Link between the thigh plate and the knee shaft of a leg brace. Datum: knee axis; y up the thigh, z away from the leg, in mm.
- Shaft end: 50 diameter, reaching z = -2.5. Six M6 countersunk screws on a 38 circle at 45, 90, 135, 225, 270 and 315°; 6 mm dowels at 0 and 180°, reaching z = -10.
- The shank's head, radius 58, turns past at z = 0. Its 10 mm stop pin, at radius 40, reaches z = -8.5 and must land 58° either side of straight down. A soft sleeve on it, 13.4 x 3, touches 0.5 earlier.
- Thigh plate, at its shortest: groove 24.1 wide, z = 0 to 2.5, y = 75 to 201; M6 threads at y = 120, 140, 160 and 180. Must lengthen by 40 in steps of 10.
- Strap holder: lies at z = -11, M5 screws at y = 62 and 126.
- No screw head may touch the leg.
- 125 N m about the knee; sweat.
- 40 a year.

The knee's moment has to reach the thigh plate without hanging on screws alone. A 24 mm tongue fills the plate's groove. At the longest setting about 80 mm of it is engaged, and the peak pressure on its sides is 6 x 125,000/(80² x 2.5) = 47 MPa.

The bar is 44 x 10 mm and sees 125,000/(10 x 44²/6) = 39 MPa. It is milled from 7075-T6 plate in two set-ups and painted against sweat. The recess, dowel slots, tongue and threads are masked: with 0.02 to 0.1 mm of play, the fits have no room for paint. Against sweat they have the chromate conversion coat that goes on all over before the paint, and is at most 0.001 mm thick.

Five holes at y = 140 to 180 give the 10 mm steps, with at least two screws at every setting. A channel 13 wide and 4 deep sinks their heads.

Round the knee is a disc of 104 mm. Its 10.4 mm arc slot, 8 deep, stops the pin; a wider step of 14 mm, 2.5 deep, meets the sleeve first. The dowel holes are radial slots, so the 50 mm recess alone centres the shaft. Two pockets, 7 deep, lighten the disc. The bar's sides are straight: an ear of 34 x 56 x 4 mm with a 9 mm hole, beside the strap holder, would add 21 g, and nothing would fasten to it. Without one the link is symmetrical, and the same part fits either leg.

The part in build123d (millimetres):

```python
"""Knee slider, the same for either leg."""

import functools
import math
from build123d import *

THIGH = 425
KNEE_RANGE = (-2, 112)
HARD_STOPS = {"thigh": (-36, 106), "shank": (KNEE_RANGE[0], 114)}  # where the stop pin lands on metal
POCKET_R = 4
SLIDER_W = 24
GROOVE_DEEP = 2.5
SLIDER_TAPS = {"thigh": (-245, -265, -285, -305), "shank": (-218, -238, -258, -278)}  # y of the plates' threads, from the hip and the knee axis; the thigh's first and third are used at the shortest setting
INDEX_STEP = 10
HOLDER_PITCH = 64
MAIN_BEARING = (50, 65, 7)
PIN_PLAY, PIN_SLOT = 0.02, 0.6  # in the piece that slides onto them; a slot is so much longer than wide
SHAFT_END = -2.5
OUTPUT_R = 19
OUTPUT_SCREWS = [(OUTPUT_R * math.cos(math.radians(a)), OUTPUT_R * math.sin(math.radians(a))) for a in (45, 90, 135, 225, 270, 315)]
OUTPUT_DOWELS = [(-OUTPUT_R, 0), (OUTPUT_R, 0)]
STOP_R = 40
STOP_PIN = 10
STOP_SLOT = 10.4
BUFFER, BUFFER_SLOT, BUFFER_SQUEEZE = (13.4, 3), 14, 0.5  # the buffer meets first, and gives so much before the pin lands
LINK_IN, LINK_OUT, DISC_R, SLOT_DEEP, BUFFER_DEEP = -11, -1, 52, 8, 2.5
DISC_POCKET_W, DISC_POCKET_DEEP, DISC_POCKET_SHORT, DISC_POCKET_END = 16, 7, 30, 42  # each side of the bar, from so many degrees past the stop's slot to that angle
KNEE_BAR_W, KNEE_BAR_TOP, TONGUE_FROM, CHANNEL_W, CHANNEL_Z = 44, 194, 76, 13, -7
KNEE_HOLDER_Y = 94
HIGH = (Align.CENTER, Align.CENTER, Align.MAX)
PITCH = {2.5: 0.45, 3: 0.5, 4: 0.7, 5: 0.8, 6: 1, 8: 1.25, 10: 1, 20: 1}  # M10 and M20 are fine
CLEAR = {2.5: 2.9, 3: 3.4, 4: 4.5, 5: 5.5, 6: 6.6}


def on(height, spots):
    return Locations(*[(x, y, height) for x, y in spots])


def under(height, spots):
    return Locations(*[Pos(x, y, height) * Rot(180, 0, 0) for x, y in spots])


def bore(d, deep, lead_in=0.0):
    Cylinder(d / 2, deep, align=HIGH, mode=Mode.SUBTRACT)
    if lead_in:
        Cone(d / 2, d / 2 + lead_in, lead_in, align=HIGH, mode=Mode.SUBTRACT)


def tapped(d, deep):
    """A blind thread, with the tap drill's hole three pitches deeper."""
    bore(d, deep)
    bore(round(d - PITCH[d], 1), deep + 3 * PITCH[d])


def countersunk(d, deep):
    bore(CLEAR[d], deep)
    Cone(d / 2, 1.12 * d, 0.62 * d, align=HIGH, mode=Mode.SUBTRACT)


def dowel_slots(d, spots):
    """Along X, for dowels that only clock a piece which a pilot or another dowel centres."""
    with BuildSketch() as slots:
        with Locations(*spots):
            SlotCenterToCenter(PIN_SLOT, d + PIN_PLAY)
    return slots.sketch


def rounded(*corners):
    """A closed outline through corners (x, y) or (x, y, radius)."""
    with BuildSketch() as outline:
        turning = sum(a[0] * b[1] - a[1] * b[0] for a, b in zip(corners, corners[1:] + corners[:1]))
        Polygon(*[c[:2] for c in corners][:: 1 if turning > 0 else -1], align=None)
        for x, y, *radius in corners:
            if radius:
                fillet(outline.vertices().sort_by_distance((x, y, 0))[0], radius[0])
    return outline.sketch


def stop_slots(limb):
    """The buffer's slot, and under it the pin's: outline and depth."""
    slots = []
    for width, runner, deep in ((BUFFER_SLOT, BUFFER[0] - 2 * BUFFER_SQUEEZE, BUFFER_DEEP), (STOP_SLOT, STOP_PIN, SLOT_DEEP)):
        half = (HARD_STOPS[limb][1] - HARD_STOPS[limb][0]) / 2 - math.degrees((width - runner) / 2 / STOP_R)
        with BuildSketch() as slot:
            SlotArc(Edge.make_circle(STOP_R, start_angle=270 - half, end_angle=270 + half), width)
        slots.append((slot.sketch, deep))
    return slots


def disc_pockets(limb):
    start = (HARD_STOPS[limb][1] - HARD_STOPS[limb][0]) / 2 - 90 + DISC_POCKET_SHORT
    with BuildSketch() as pockets:
        SlotArc(Edge.make_circle(STOP_R, start_angle=start, end_angle=DISC_POCKET_END), DISC_POCKET_W)
        mirror(about=Plane.YZ)
    return pockets.sketch


def output_seat(limb):
    """Pilot, screws and dowels of an output shaft, the slots in which the stop pin runs, and two pockets."""
    with Locations((0, 0, LINK_OUT)):
        bore(MAIN_BEARING[0] + 0.03, LINK_OUT - SHAFT_END, 0.4)
    with under(LINK_IN, OUTPUT_SCREWS):
        countersunk(6, LINK_OUT - LINK_IN)
    for slot, deep in ((dowel_slots(6, OUTPUT_DOWELS), LINK_OUT - LINK_IN), *stop_slots(limb), (disc_pockets(limb), DISC_POCKET_DEEP)):
        extrude(Pos(0, 0, LINK_OUT) * slot, deep, dir=(0, 0, -1), mode=Mode.SUBTRACT)


KNEE_INDEX = [(0, THIGH + SLIDER_TAPS["thigh"][2] + INDEX_STEP * k) for k in range(5)]
KNEE_HOLDER_SCREWS = [(0, KNEE_HOLDER_Y + k * HOLDER_PITCH / 2) for k in (-1, 1)]


@functools.cache
def knee_slider():
    with BuildPart() as slider:
        half = KNEE_BAR_W / 2
        with BuildSketch(Plane.XY.offset(LINK_IN)) as outline:
            Circle(DISC_R)
            add(rounded((-half, 0), (half, 0), (half, KNEE_BAR_TOP, 8), (-half, KNEE_BAR_TOP, 8)))
            fillet(outline.vertices().filter_by(lambda v: 1 < v.Y < DISC_R), 5)
        extrude(amount=LINK_OUT - LINK_IN)
        with BuildSketch(Plane.XY.offset(LINK_OUT)):  # the tongue for the thigh plate's groove
            with Locations((0, TONGUE_FROM)):
                RectangleRounded(SLIDER_W, KNEE_BAR_TOP - TONGUE_FROM, POCKET_R, align=(Align.CENTER, Align.MIN))
        extrude(amount=GROOVE_DEEP - LINK_OUT)
        output_seat("shank")
        with BuildSketch(Plane.XY.offset(LINK_IN)):  # the heads lie below the face
            with Locations(KNEE_INDEX[2]):
                SlotCenterToCenter(4 * INDEX_STEP, CHANNEL_W, rotation=90)
        extrude(amount=CHANNEL_Z - LINK_IN, mode=Mode.SUBTRACT)
        with on(GROOVE_DEEP, KNEE_INDEX):
            bore(CLEAR[6], 15)
        with under(LINK_IN, KNEE_HOLDER_SCREWS):
            tapped(5, 6.5)
    return slider.part


result = knee_slider()
```
